- Two AAA cells lie side by side in a toy's remote, 10.6 mm between axes, with opposite poles at this end. This part joins them in series.
- Datum: midway between the two axes, heights from the axes.
- Slot in the plastic end wall: 19 mm wide, 0.5 mm deep, open at the bottom and closed at +5.2.
- The minus pole is met through a coil spring soldered to this part, 4.5 mm inside. The plus pole is met directly.
- The battery door's inner face is at -5.18. Its locking tab, 10 mm wide and centred, reaches up to -3.83 and slides 1.7 mm under this part whenever the door is opened.
- Each cell presses with about 6 N; 20 mA flows.
- It may not fall out when the cells are changed.
- Yearly: 100,000.

The door's tab decides the outline. A plain strip down to the door would block it, so the lower edge has a notch 11 mm wide and 1.6 mm high, which leaves the tab 0.5 mm at each side and 0.35 mm above. The two feet beside the notch still reach to 0.1 mm above the door, which stops the strip from dropping.

The strip is 18.6 mm wide, for a 19 mm slot. Barbs of 0.4 mm on both edges bite into the plastic and hold it while the door is off.

Two pips, 10.6 mm apart and 0.6 mm high, face the cells. One meets the plus pole. The other stands inside the spring and centres it for soldering. The spring goes on the minus side only.

Stamped mild steel, 0.3 mm thick, is ample for 20 mA, since the wall behind takes the cells' push. Nickel plating keeps the contact clean and takes solder.

CAD program (FreeCAD, mm):

```python
"""AAA bridge."""

import math

import FreeCAD as App
import Part
from FreeCAD import Vector

PLAY = 0.2
DOOR_T = 1.4
TAB_W = 10
STRIP_T, CONTACT_W, CONTACT_UP, TAG_W, TAG_UP, TAG_HOLE_UP, TAG_HOLE_D = 0.3, 8, 5.2, 2.4, 13, 11.6, 1.2
PIP_D = 2.6
PIP_H = 0.6
BARB_H = 0.4
BARB_L = 1.8


class Bay:
    def __init__(self, cell_d):
        self.pitch = cell_d + 0.3
        self.axis = DOOR_T + cell_d / 2 + 0.03


AAA = Bay(10.3)


def pip(x, down):
    """A contact's embossed pip; down lowers it by the strip's thickness to give its hollow."""
    return Part.makeCone(PIP_D / 2 + PIP_H, PIP_D / 2, PIP_H, Vector(x, 0, STRIP_T - down))


def contact_pips(bay, tag):
    """A contact with a tag meets one cell, a bridge both."""
    return [0] if tag else [-bay.pitch / 2, bay.pitch / 2]


def contact_outline(bay, tag):
    """Corners and their radii, anticlockwise. A barb on each edge bites into the slot, and the door closes under the foot."""
    edge, foot, notch = CONTACT_W / 2 + contact_pips(bay, tag)[-1], DOOR_T + 0.1 - bay.axis, TAB_W / 2 + 0.5
    half = [(edge, foot, 0.5), (edge, 0, 0.15), (edge + BARB_H, 0.1, 0.15), (edge, BARB_L, 0.5), (edge, CONTACT_UP, 0.3)]
    if tag:
        half += [(TAG_W / 2, CONTACT_UP, 0.3), (TAG_W / 2, TAG_UP, 0.8)]
    else:
        half = [(notch, foot + DOOR_T + PLAY, 0.5), (notch, foot, 0.5), *half]  # the door's tab passes under a bridge
    return half + [(-x, y, r) for x, y, r in reversed(half)]


def rounded_face(corners):
    """A flat face with each corner rounded to its radius."""
    points = [Vector(x, y, 0) for x, y, r in corners]
    arcs = []
    for i, (x, y, r) in enumerate(corners):
        p = points[i]
        back = (points[i - 1] - p).normalize()
        ahead = (points[(i + 1) % len(points)] - p).normalize()
        inward = (back + ahead).normalize()
        angle = back.getAngle(ahead) / 2
        setback = r / math.tan(angle)
        arcs.append((p + back * setback, p + inward * (r / math.sin(angle) - r), p + ahead * setback))
    edges = []
    for i, (start, middle, end) in enumerate(arcs):
        edges.append(Part.LineSegment(arcs[i - 1][2], start).toShape())
        edges.append(Part.Arc(start, middle, end).toShape())
    return Part.Face(Part.Wire(edges))


bay = AAA
tag = False

corners, pips = contact_outline(bay, tag), contact_pips(bay, tag)
plate = rounded_face(corners).extrude(Vector(0, 0, STRIP_T))
if tag:
    plate = plate.cut(Part.makeCylinder(TAG_HOLE_D / 2, STRIP_T, Vector(0, TAG_HOLE_UP, 0)))
plate = plate.multiFuse([pip(x, 0) for x in pips]).removeSplitter()
for x in pips:
    plate = plate.cut(pip(x, STRIP_T))

result = plate
Part.show(result)
```
